Outer half of a delivery robot's drive wheel, which turns round a fixed motor. Datum: wheel axis; z = 0 at the joint with the inner cover, z outward.
- Magnet ring: 102.94 mm outside, z 6 to 32; 0.6 mm air gap to the stator.
- Bearing: 32 mm outside, z 28 to 37; its outer ring turns. The fixed 15 mm axle ends at z 37.
- Stator: coils reach z 34.5 between radius 30 and 43; inside radius 26 the core ends at z 27.
- Tyre: 140 mm outside, z 0 to 42, at least 10 mm of rubber.
- Cover: spigot 102.96 mm, 2.5 mm long; six M3 screws on a 109.5 mm circle, reaching 6.5 mm in.
- Loads: 750 N at the tyre in a knock, 15 N m from the magnets.
- Room: chassis edge at z 49.
- Wet floors; 6,000 a year.

A 0.6 mm air gap leaves little for runout, so magnet bore, bearing seat and joint face must share one axis. I die-cast the hub in A380 and turn all three in one chucking.

It is a cup with a closed 3.5 mm web, so no water enters from outside. The web's inner face clears the coils by 4 mm and the axle end by 1.5 mm. A boss of 20 mm radius carries the bearing and fits inside the stator's core recess. Its seat is 32 N7, tight because the outer ring turns, and the shoulder behind touches that ring only.

The 103 mm bore ends in a shoulder at z 32 that sets the magnets' depth. Bonded there, 15 N m gives only about 0.035 MPa of shear.

At the joint the rim is 6.5 mm thick, which leaves 1.75 mm on each side of the M3 threads. Outside it tapers 1 degree for the die, under a bonded tyre at least 12 mm thick at the tread.

The part in FreeCAD (millimetres):

```python
"""Hub. z points outward, as in the brief, but z = 0 lies 19 mm outward of the joint, which is at HUB_Z0."""

import math
import FreeCAD as App
import Part
from FreeCAD import Vector

RIM_D = 116
MAGNET_D = 103
HUB_Z0 = -19
HUB_Z1 = 23
HUB_FLOOR = 19.5
COVER_PCD = 109.5
BEARING_D = 32
BEARING_W = 9
OUTER_BEARING_Z = 9


def tan(degrees):
    return math.tan(math.radians(degrees))


def turned(*profile):
    """A body of revolution about z from corners (radius, z)."""
    points = [Vector(r, 0, z) for r, z in profile]
    face = Part.Face(Part.makePolygon(points + points[:1]))
    return face.revolve(Vector(0, 0, 0), Vector(0, 0, 1), 360)


OUTER_END = OUTER_BEARING_Z + BEARING_W
RIM_TOP_R, MAGNET_END, RELIEF_R = RIM_D / 2 - (HUB_Z1 - HUB_Z0) * tan(1), 13, 13.5
COVER_SCREW_PLACES = [(COVER_PCD / 2 * math.cos(math.radians(a)), COVER_PCD / 2 * math.sin(math.radians(a))) for a in range(30, 390, 60)]
HUB_OUTSIDE = [(RIM_TOP_R, HUB_Z1 - 1.5), (RIM_TOP_R - 1.5, HUB_Z1), (0, HUB_Z1), (0, HUB_FLOOR), (RELIEF_R - 0.1, HUB_FLOOR), (RELIEF_R, OUTER_END)]
HUB_INSIDE = [(20, OUTER_BEARING_Z), (20.6, HUB_FLOOR - 1), (21.6, HUB_FLOOR), (49.1, HUB_FLOOR), (50.1, HUB_FLOOR - 1), (50.25, MAGNET_END)]
HUB_BORE = [(MAGNET_D / 2, MAGNET_END), (MAGNET_D / 2, HUB_Z0 + 0.5), (MAGNET_D / 2 + 0.5, HUB_Z0)]
HOUSING_R = BEARING_D / 2 - 0.01  # 6002 seats, N7
HUB_SEAT = [(HOUSING_R, OUTER_END), (HOUSING_R, OUTER_BEARING_Z + 0.5), (HOUSING_R + 0.5, OUTER_BEARING_Z)]

hub = turned((RIM_D / 2, HUB_Z0), *HUB_OUTSIDE, *HUB_SEAT, *HUB_INSIDE, *HUB_BORE)
relief_edges = [e for e in hub.Edges if isinstance(e.Curve, Part.Circle) and abs(e.Curve.Radius - (RELIEF_R - 0.1)) < 1e-4]
hub = hub.makeFillet(0.6, relief_edges)

screw_hole = turned((0, 0), (1.5, 0), (1.5, 8), (1.25, 8), (1.25, 10), (0, 10.75))  # M3
hub = hub.cut([screw_hole.translated(Vector(x, y, HUB_Z0)) for x, y in COVER_SCREW_PLACES])

result = hub
Part.show(result)
```
